Task: the lower front panel of a shelf-scanning robot's camera tower. It covers lamps and cameras but must not block them.

Datum: x to the rear from the tower's centreline, z above the floor, y outward from the panel's back plane.

- 28 mm lamp lenses: x −56, z 316 to 987, every 61.
- 16 mm camera lenses: x 92, z 350 to 990, every 160. They need a clear view 30° to every side.
- Depth cameras: x 35, z 305, 568 and 873. Each needs a 34 × 48 window with a 58 × 92 × 1.5 trim frame, held by 2.9 mm tapping screws 38 above and below centre.
- All lenses end 0.9 to 3 mm behind y = 0.
- Ribs with M4 threads touch the back at x ±128, z 289, 627, 811 and 1,005.

The side covers are 273.5 apart and reach y = 14. The next panel starts at z 1,013.5. A laser beam passes underneath, so stay above z 240. Shoppers may lean on it with 100 N. Yearly need: 300.

Twenty openings of three kinds in one flat-backed panel, 300 a year, point to routing from ABS sheet rather than a mould.

The panel is 272 mm wide, 0.75 mm clear of each side cover, and runs from z 241 to 1,012.5. It is 12 mm thick at the edges and hollowed to 6 mm in the middle. Lamp mouths are 32 × 32 mm and camera mouths 22 × 20 mm. After a 1.5 mm land both flare at 30°, so the thickness does not cut into the cameras' view.

The depth windows have flat seats 5.8 mm above the back, 0.5 mm larger all round than the trim frames, with 2.3 mm pilots. Eight 11 mm counterbores leave 7 mm under the screw heads and sink them below the surface. There is one more 4.5 mm hole, at x 60, z 780.

A 100 N lean between rows 338 mm apart gives 8.5 N m. Even 135 mm of 6 mm material sees only about 10 MPa.

Stiffness is the weak spot. At 2,300 MPa the same lean bends even the full section, 15,300 mm⁴ without its openings, in by 2.3 mm. The lamp lenses end only 0.9 mm behind the panel, so with mouths of 28 × 28 mm, no wider than the lenses, it would land on them. That sets the lamp mouths at 32 × 32 mm: the panel still bends, but passes round the lenses with 2 mm to spare on each side.

CAD program (CadQuery, mm):

```python
"""Lower face. x is the brief's x; y here is the height above the floor (the brief's z), and z points outward from the back plane (the brief's y)."""

from math import radians, tan
import cadquery as cq

CLEAR = {3: 3.4, 4: 4.5, 5: 5.5, 6: 6.6, 8: 9.0}
TAPPING_PILOT = 2.3
CHEEK_Z = 241
FACE_T = 12
FACE_HALF = 136
FACE_SAG = 6
FACE_SEAM = 1013
FACE_SCREW_X, FACE_SCREW_DZ, FACE_SEAT, FACE_SEAT_D = 128, 8, 7, 11
LAMP_X, LAMP_PITCH, LAMPS_A_BOARD = 56, 61, 5
LAMP_ZS = [316 + LAMP_PITCH * k for k in range(25)]
CAMERA_X = -92
CAMERA_ZS = [350 + 160 * k for k in range(10)]
PINHOLE_X, PINHOLE_Z = -60, 780
DEPTH_X = -35
DEPTH_ZS = [305] + [568 + LAMPS_A_BOARD * LAMP_PITCH * k for k in range(5)]
LAMP_MOUTH, CAMERA_MOUTH, DEPTH_MOUTH, MOUTH_FLARE, MOUTH_LAND = (32, 32, 9), (22, 20, 6), (34, 48, 5), 30, 1.5  # a lamp mouth passes round its 28 mm lens when the panel bends in
BEZEL = (58, 92, 6)
BEZEL_SEAT = 5.8
BEZEL_SCREW_DZ = 38
RUNG_ZS = [281, 619, 803, FACE_SEAM, 1250, 1540, 1720]


def rod(d, z0, z1, at):
    return cq.Workplane("XY", origin=(0, 0, z0)).pushPoints(at).circle(d / 2).extrude(z1 - z0)


def window(size, grow=0):
    return cq.Sketch().rect(size[0] + 2 * grow, size[1] + 2 * grow).vertices().fillet(size[2] + grow)


def place(tool, at):
    return cq.Workplane("XY").pushPoints(at).eachpoint(lambda loc: tool.val().moved(loc))


FACE_SCREWS = [(s * FACE_SCREW_X, z) for z in sorted([z + FACE_SCREW_DZ for z in RUNG_ZS] + [FACE_SEAM - FACE_SCREW_DZ]) for s in (1, -1)]
LOWER_FACE = (CHEEK_Z, FACE_SEAM - 0.5)


def face_layout(span):
    """Where the openings and screws of one scanning face lie."""
    rows = {"lamps": [(-LAMP_X, z) for z in LAMP_ZS], "cameras": [(-CAMERA_X, z) for z in CAMERA_ZS], "depth": [(-DEPTH_X, z) for z in DEPTH_ZS],
            "bezel screws": [(-DEPTH_X, z + s * BEZEL_SCREW_DZ) for z in DEPTH_ZS for s in (-1, 1)], "screws": FACE_SCREWS,
            "holes": FACE_SCREWS + [(-PINHOLE_X, PINHOLE_Z)]}
    return {name: [p for p in points if span[0] < p[1] < span[1]] for name, points in rows.items()}


def funnel(mouth):
    depth = FACE_T - MOUTH_LAND
    flare = (
        cq.Workplane("XY", origin=(0, 0, MOUTH_LAND))
        .placeSketch(window(mouth), window(mouth, grow=depth * tan(radians(MOUTH_FLARE))).moved(cq.Location(cq.Vector(0, 0, depth))))
        .loft()
    )
    return cq.Workplane("XY").placeSketch(window(mouth)).extrude(MOUTH_LAND).union(flare)


span = LOWER_FACE

at = face_layout(span)
face = (
    cq.Workplane("XZ", origin=(0, span[1], 0))
    .moveTo(FACE_HALF, FACE_T)
    .threePointArc((0, FACE_T - FACE_SAG), (-FACE_HALF, FACE_T))
    .lineTo(-FACE_HALF, 0)
    .lineTo(FACE_HALF, 0)
    .close()
    .extrude(span[1] - span[0])
)
for mouth, points in ((LAMP_MOUTH, at["lamps"]), (CAMERA_MOUTH, at["cameras"])):
    face = face.cut(place(funnel(mouth), points))

depth_opening = cq.Workplane("XY").placeSketch(window(DEPTH_MOUTH)).extrude(FACE_T)
bezel_seat = cq.Workplane("XY", origin=(0, 0, BEZEL_SEAT)).placeSketch(window(BEZEL, 0.5)).extrude(FACE_T)
face = (
    face.cut(place(depth_opening, at["depth"]))
    .cut(place(bezel_seat, at["depth"]))
    .cut(rod(TAPPING_PILOT, 0, FACE_T, at["bezel screws"]))
    .cut(rod(CLEAR[4], 0, FACE_T, at["holes"]))
    .cut(rod(FACE_SEAT_D, FACE_SEAT, FACE_T, at["screws"]))
)

result = face
```
